An optical encoder on a servo motor needs one part that holds spindle, light source, board and cap in line. Datum: the motor's rear face, heights rearward; angles from +x. 6,000 a year.

- Motor: recess 76 mm, 6 deep, O-ring in its mouth; M4 threads on 109 mm at 45°. Six M5 screw heads, 8.5 mm across on 62 mm, stand on the recess's floor and reach −1.
- Two bearings 12 × 24 × 6, at −4 to 2 and 7 to 13, glued in and pushed apart with 35 N. The spindle's table, 30 mm across, turns above 14.5.
- Code disc: 54 mm across, from 17 to 18.
- Emitter: 5.4 mm can at radius 22, 120°, its foot at 8; leads leave outward.
- Board: underside at 20, M2.5 screws on 63 mm at 60°, 180° and 300°; earthed through a pad at a screw.
- Cap: 85 mm rim on a gasket at height 5; M3 screws on 90 mm at 45°; a hood 42 wide reaches x = 57.

Posts, boss, hub and plate in one piece, at this volume, point to pressure die casting in A380. The metal also earths the board. Pilot, face and bearing seat are turned in one chucking, so the spindle stands square to the motor.

- One 24.04 mm bore takes both bearings and leaves 0.04 mm for glue. A 21 mm lip, 1 mm thick, stops the upper one and ends 0.5 mm below the turning table.
- The pilot is 75.93 mm and 5.5 mm long. It is hollow, 71 mm at its narrowest, and so clears the motor's screw heads, which reach 70.5 mm across.
- The plate is 5 mm thick and 92 mm square, with its corners cut to 120 mm across. It extends to x = 57 under the cap's hood.
- Three 6 mm posts rise to 20 and pass the code disc's rim with about 1.4 mm to spare.
- The emitter sits in a pocket in a 10 mm boss, slotted outward for its leads.

CAD program (OpenSCAD, mm):

```openscad
// Encoder base.

$fn = 96;
eps = 0.01;

FINE_STOCK = 0.5;
DRAFT = 1.5;
CORE_DRAFT = 2.5;
POST_DRAFT = 2;
CAST_R = 1.5;
LEAD = 0.5;
SPIGOT_PLAY = 0.07;
BEARING_GLUE = 0.04;
BASE_W = 92;
BASE_CORNER_D = 120;
BASE_T = 5;
BASE_PILOT_D = 76;
BASE_PILOT_BORE = 71.5;
BASE_PILOT_H = 5.5;
BASE_SCREW_PCD = 109;
CAP_SCREW_PCD = 90;
SPINDLE_BEARING = [12, 24, 6];  // 6901
BASE_HUB_D = 30;
BASE_HUB_Z = -4;
BASE_LIP_D = 21;
BASE_LIP_T = 1;
SLEEVE_L = 3.6;
SPINDLE_WAVE = [23.6, 19.6, 0.3, 1.4];  // 3 high when free; pushes the outer rings apart with 35 N
TRACK_R = 22;
OPTICS_ANGLE = 120;
EMITTER_D = 5.4;
EMITTER_Z = 8;
EMITTER_BOSS_D = 10;
EMITTER_BOSS_Z = 12;
EMITTER_SLOT = 2.5;
POST_PCD = 63;
POST_D = 6;
POST_Z = 20;
POST_ANGLES = [60, 180, 300];
HOOD_FACE_X = 57;
HOOD_PLATE_W = 42;
POST_SCREW = 2.5;
POST_PITCH = 0.45;
POST_TAP_DRILL = 2.05;
CLEARANCE_M4 = 4.5;
DRILL_POINT = 140;
POST_THREAD = 5.5;

BASE_SEAT_Z = BASE_HUB_Z + 2 * SPINDLE_BEARING[2] + SPINDLE_WAVE[3] + SLEEVE_L;
BASE_PILOT_R = (BASE_PILOT_D - SPIGOT_PLAY) / 2;
BASE_SEAT_R = (SPINDLE_BEARING[1] + BEARING_GLUE) / 2;
HUB_TOP = BASE_SEAT_Z + BASE_LIP_T;
TURN_Z = -BASE_PILOT_H - 2;

function polar(radius, angle) = radius * [cos(angle), sin(angle)];
function lean(height, angle) = height * tan(angle);
function arc(centre, radius, from, to, steps = 12) =
    [for (k = [0 : steps]) centre + polar(radius, from + (to - from) * k / steps)];

// The plate's outline with rounded corners, drawn in by inset.
function plate_outline(inset) =
    let (
        r = CAST_R - inset,
        inner_r = CAST_R + inset,
        x = HOOD_FACE_X - CAST_R,
        y = (HOOD_PLATE_W + 1) / 2,
        corner_r = BASE_CORNER_D / 2,
        a = acos((BASE_W / 2 - CAST_R) / (corner_r - CAST_R))
    )
    concat(
        arc([x, CAST_R - y], r, -90, 0),
        arc([x, y - CAST_R], r, 0, 90),
        arc([BASE_W / 2 + CAST_R, y + CAST_R], inner_r, 270, 180),
        [for (q = [0 : 90 : 270]) each concat(
            arc(polar(corner_r - CAST_R, q + a), r, q, q + a),
            arc([0, 0], corner_r - inset, q + a + 1, q + 89 - a),
            arc(polar(corner_r - CAST_R, q + 90 - a), r, q + 90 - a, q + 90)
        )],
        arc([BASE_W / 2 + CAST_R, -y - CAST_R], inner_r, 180, 90)
    );

// The emitter's round pocket with its slot towards +x, drawn in by inset.
function pocket_outline(inset) =
    let (
        r = EMITTER_D / 2 + 0.25,
        w = EMITTER_SLOT / 2,
        a = asin(w / r),
        end = EMITTER_BOSS_D / 2 + 1
    )
    concat(
        arc([0, 0], r - inset, a + 3, 357 - a, 90),
        arc(polar(r, -a), inset, 180 - a, 90, 4),
        [[end, inset - w], [end, w - inset]],
        arc(polar(r, a), inset, 270, 180 + a, 4)
    );

// A solid between two outlines with the same number of points.
module drafted(low, high, z_low, z_high) {
    n = len(low);
    polyhedron(
        points = concat(
            [for (p = low) [p[0], p[1], z_low]],
            [for (p = high) [p[0], p[1], z_high]]
        ),
        faces = concat(
            [[for (i = [0 : n - 1]) i]],
            [[for (i = [n - 1 : -1 : 0]) n + i]],
            [for (i = [0 : n - 1]) [i, n + i, n + (i + 1) % n]],
            [for (i = [0 : n - 1]) [i, n + (i + 1) % n, (i + 1) % n]]
        ),
        convexity = 6
    );
}

// A blind tapped hole from z = 0 down, with the tap drill's point.
module tapped_hole(size, core_d, pitch, depth) {
    core = core_d / 2;
    drilled = depth + 1.6 * pitch;
    point = lean(core, 90 - DRILL_POINT / 2);
    rotate_extrude()
        polygon([
            [0, eps], [0, -drilled - point], [core, -drilled],
            [core, -depth], [size / 2, -depth], [size / 2, eps]
        ]);
}

module screw_holes(pcd, d) {
    for (a = [45 : 90 : 315])
        rotate([0, 0, a])
            translate([pcd / 2, 0, -FINE_STOCK - 1])
                cylinder(d = d, h = BASE_T + FINE_STOCK + 2);
}

module emitter_boss() {
    difference() {
        cylinder(
            r1 = EMITTER_BOSS_D / 2 + lean(BASE_T, CORE_DRAFT),
            r2 = EMITTER_BOSS_D / 2 - lean(EMITTER_BOSS_Z - BASE_T, CORE_DRAFT),
            h = EMITTER_BOSS_Z
        );
        drafted(
            pocket_outline(lean(EMITTER_BOSS_Z - EMITTER_Z, CORE_DRAFT)),
            pocket_outline(eps / 2),
            EMITTER_Z, EMITTER_BOSS_Z + eps
        );
    }
}

module encoder_base_casting() {
    drafted(
        plate_outline(0),
        plate_outline(lean(BASE_T + FINE_STOCK, 2 * DRAFT)),
        -FINE_STOCK, BASE_T
    );

    // pilot
    rotate_extrude($fn = 192)
        polygon([
            [BASE_PILOT_BORE / 2 - 0.3, 0],
            [BASE_PILOT_BORE / 2, -BASE_PILOT_H],
            [BASE_PILOT_R + 0.3, -BASE_PILOT_H],
            [BASE_PILOT_R + FINE_STOCK, 0]
        ]);

    // hub
    rotate_extrude()
        polygon([
            [0, BASE_HUB_Z],
            [BASE_HUB_D / 2, BASE_HUB_Z],
            [BASE_HUB_D / 2 + 0.4, 0],
            [BASE_HUB_D / 2 + 0.4, BASE_T],
            [BASE_HUB_D / 2, HUB_TOP],
            [0, HUB_TOP]
        ]);

    for (a = POST_ANGLES)
        rotate([0, 0, a])
            translate([POST_PCD / 2, 0, 0])
                cylinder(r1 = POST_D / 2 + lean(POST_Z, POST_DRAFT), r2 = POST_D / 2, h = POST_Z);

    rotate([0, 0, OPTICS_ANGLE])
        translate([TRACK_R, 0, 0])
            emitter_boss();
}

// What the turning tool takes off the face and around the pilot.
module face_cut() {
    rotate_extrude($fn = 192)
        polygon([
            [BASE_PILOT_R - LEAD, TURN_Z],
            [BASE_PILOT_R - LEAD, -BASE_PILOT_H],
            [BASE_PILOT_R, LEAD - BASE_PILOT_H],
            [BASE_PILOT_R, 0],
            [BASE_CORNER_D / 2 + 2, 0],
            [BASE_CORNER_D / 2 + 2, TURN_Z]
        ]);
}

// The bearing seat, and the opening in the lip above it.
module bore_cut() {
    rotate_extrude() {
        polygon([
            [0, TURN_Z],
            [BASE_SEAT_R + LEAD, TURN_Z],
            [BASE_SEAT_R + LEAD, BASE_HUB_Z],
            [BASE_SEAT_R, BASE_HUB_Z + LEAD],
            [BASE_SEAT_R, BASE_SEAT_Z],
            [0, BASE_SEAT_Z]
        ]);
        polygon([
            [0, BASE_SEAT_Z - 0.3],
            [BASE_LIP_D / 2 + 0.1, BASE_SEAT_Z - 0.3],
            [BASE_LIP_D / 2, HUB_TOP],
            [BASE_LIP_D / 2, HUB_TOP + eps],
            [0, HUB_TOP + eps]
        ]);
    }
}

difference() {
    encoder_base_casting();
    face_cut();
    bore_cut();
    screw_holes(BASE_SCREW_PCD, CLEARANCE_M4);
    screw_holes(CAP_SCREW_PCD, 3);
    for (a = POST_ANGLES)
        rotate([0, 0, a])
            translate([POST_PCD / 2, 0, POST_Z])
                tapped_hole(POST_SCREW, POST_TAP_DRILL, POST_PITCH, POST_THREAD);
}
```
